- Secures a soft line on a connector's barb.
- Datum: the connector's flat back face, 12.4 across; distances run along the line, away from it.
- Barb: stem 3.6 across from 0 to 4.5, one crest of 4.0 at 4.5, then tapering to its tip at 8.5.
- Line: TPE, 6.35 outside, 3.2 bore. Stretched on the barb it measures 6.6 over the stem and 6.8 over the crest.
- It waits on the line while the barb is pressed in, and is then pushed up to the datum by hand.
- Pull on the line: 15 N; pressure 0.35 bar.
- Gamma sterilised, wiped with 70% ethanol; 4 to 40 °C.
- One per set, 20,000 a year.

A pull should tighten this joint, so the collar squeezes the line behind the barb's crest. Its throat is 6.0 across, 3 from the connector and 1.5 behind the crest. There it presses the line's wall from 1.5 to 1.2. If the line is pulled it drags the collar along, and the throat moves toward the crest, where only 1.0 is left for a wall of 1.4.

Elsewhere the bore is 6.7 to 6.9, free on the 6.35 line, so only the throat rubs as the collar slides along it. The bore tapers into the throat from both sides and is rounded there, which lets it ride over the crest without cutting the TPE.

It is moulded in polypropylene, with two core pins that meet at the throat. The outside, 13.6 across and 11 long, gives fingers something to push.

The part in build123d (millimetres):

```python
"""Collar. z from the face that meets the connector."""

from math import radians, tan
from build123d import *

DRAFT = tan(radians(1))
BARB_NECK = 4.5
COLLAR_R, COLLAR_L, COLLAR_BORE_R = 6.8, 11, 3.45
THROAT_R, THROAT_Z = 3, 3  # squeezes the line behind the barb's crest


def corners(section, *places):
    """The section's corners at these (r, z)."""
    return [section.vertices().sort_by_distance(place)[0] for place in places]


with BuildPart() as collar:
    with BuildSketch(Plane.XZ) as section:
        Polygon((COLLAR_BORE_R, 0), (COLLAR_R, 0), (COLLAR_R - COLLAR_L * DRAFT, COLLAR_L), (COLLAR_BORE_R, COLLAR_L),
                (COLLAR_BORE_R - 0.1, BARB_NECK), (THROAT_R, THROAT_Z), align=None)
        fillet(corners(section, (COLLAR_R, COLLAR_L), (THROAT_R, THROAT_Z)), 0.8)
    revolve(axis=Axis.Z)

result = collar.part
```
